Two switch blocks stand side by side on a panel. A filler piece is needed that closes the gap between them and ties them together.
- Gap, by height z above the panel: 14.1 mm at z 0, 15 mm at z 54, 15.5 mm at z 81
- Each block has a T-shaped opening in the side facing the gap, open to the front, from z 68 to 81. Its neck is 51.4 mm high. Its head, 54.8 mm high and 1.7 mm deep, begins 1.4 mm inside the block's side at z 68 and 1.2 mm inside it at z 81
- Front covers, 99 mm high, close over the gap at z 81
- Load: one block hanging from the other during fitting, half of 4.8 kg, or 24 N
- Touchable and close to live terminals, so it must insulate and not feed a fire
- Indoors, -5 to +40 °C
- One per switch, 10,000 a year

The gap tapers, and so does this part: 14.6 mm wide at the front and 13.2 mm at the back, which leaves about 0.4 mm on each side all the way down. The taper is also the mould's 0.5 degree draft. Flame-retardant polycarbonate insulates and suits injection moulding.

A solid block of this thickness would sink and cool slowly. Three cells are therefore cored from each end, down to a 2 mm web in the middle. Walls come out at 1.5 to 2.3 mm. Coring from one end only would need cores twice as long, and their draft would make the walls less even.

On each side a T-shaped lug drops into the block's opening from the front. At the front its head is 54.4 mm high behind a neck opening that the draft has widened to 51.6 mm, so it hooks by 1.4 mm at each end. The 24 N is small for hooks 13 mm long. The covers then keep the piece from coming out. A recess 46.4 mm high crosses the front between the lugs.

CAD program (build123d, mm):

```python
"""Spacer."""

from contextlib import contextmanager
from build123d import *

CUT = Mode.SUBTRACT
DRAFT = 0.5
WALL = 2.5
PLAY = 0.2
BLOCK_X = 77.5
BLOCK_W = 140
BODY_H = 99
TERMINAL_FACE = 68
RIM = 81
BLANK_H = 51.4


def patch(x0, x1, y0, y1, mode=Mode.ADD):
    """A rectangle in the open sketch, by its sides."""
    with Locations(((x0 + x1) / 2, (y0 + y1) / 2)):
        Rectangle(abs(x1 - x0), abs(y1 - y0), mode=mode)


def both_ends(xs):
    """Places along x, each also turned half round: here the two sides of the gap."""
    return Locations(*[Location((x, 0, 0), turn) for x in xs for turn in (0, 180)])


@contextmanager
def extruded(z0, z1, mode=Mode.ADD, draft=DRAFT, true_at=None):
    """A sketch that is extruded from z0 to z1, narrowing by the draft; it has its drawn sizes at z0, or at true_at."""
    with BuildSketch(mode=Mode.PRIVATE) as sketch:
        yield sketch
    way, solids = Vector(0, 0, z1 - z0), []
    for face in sketch.faces():
        solid = Solid.extrude(Pos(0, 0, z0) * face, way)
        walls = [f for f in solid.faces() if abs(f.normal_at().Z) < 0.5]
        solids.append(solid.draft(walls, Plane((0, 0, z0 if true_at is None else true_at), z_dir=way), draft) if draft else solid)
    with Locations(Location()):
        add(solids, mode=mode)


def blank_section(grow=0.0):
    """The plate and tongues that sit in a side opening of the housing, about the block's side face."""
    patch(-3 - grow, 10 * grow, -BLANK_H / 2 + PLAY - grow, BLANK_H / 2 - PLAY + grow)
    patch(-3 - grow, -1.7 + grow, -BLANK_H / 2 - 1.5 - grow, BLANK_H / 2 + 1.5 + grow)


gap = BLOCK_X - BLOCK_W / 2
with BuildPart() as spacer:
    with extruded(RIM, 0):
        Rectangle(2 * gap - 2 * PLAY, BODY_H)
    with extruded(RIM, TERMINAL_FACE):  # lugs hook into both blocks
        with both_ends([0]), Locations(Location((gap, 0, 0), 180)):
            blank_section()
            patch(-1, 1, -BLANK_H / 2 + PLAY, BLANK_H / 2 - PLAY)
    for z0, z1 in ((0, RIM / 2 - 1), (RIM, RIM / 2 + 1)):  # cells on both sides of a web
        with extruded(z0, z1, CUT):
            with GridLocations(0, (BODY_H - 2.8) / 3, 1, 3):
                Rectangle(2 * gap - 5, (BODY_H - 2.8) / 3 - 1.6)
    with extruded(RIM, TERMINAL_FACE + 2, CUT):
        Rectangle(2 * gap + 1, BLANK_H - 2 * WALL)

result = spacer.part
```
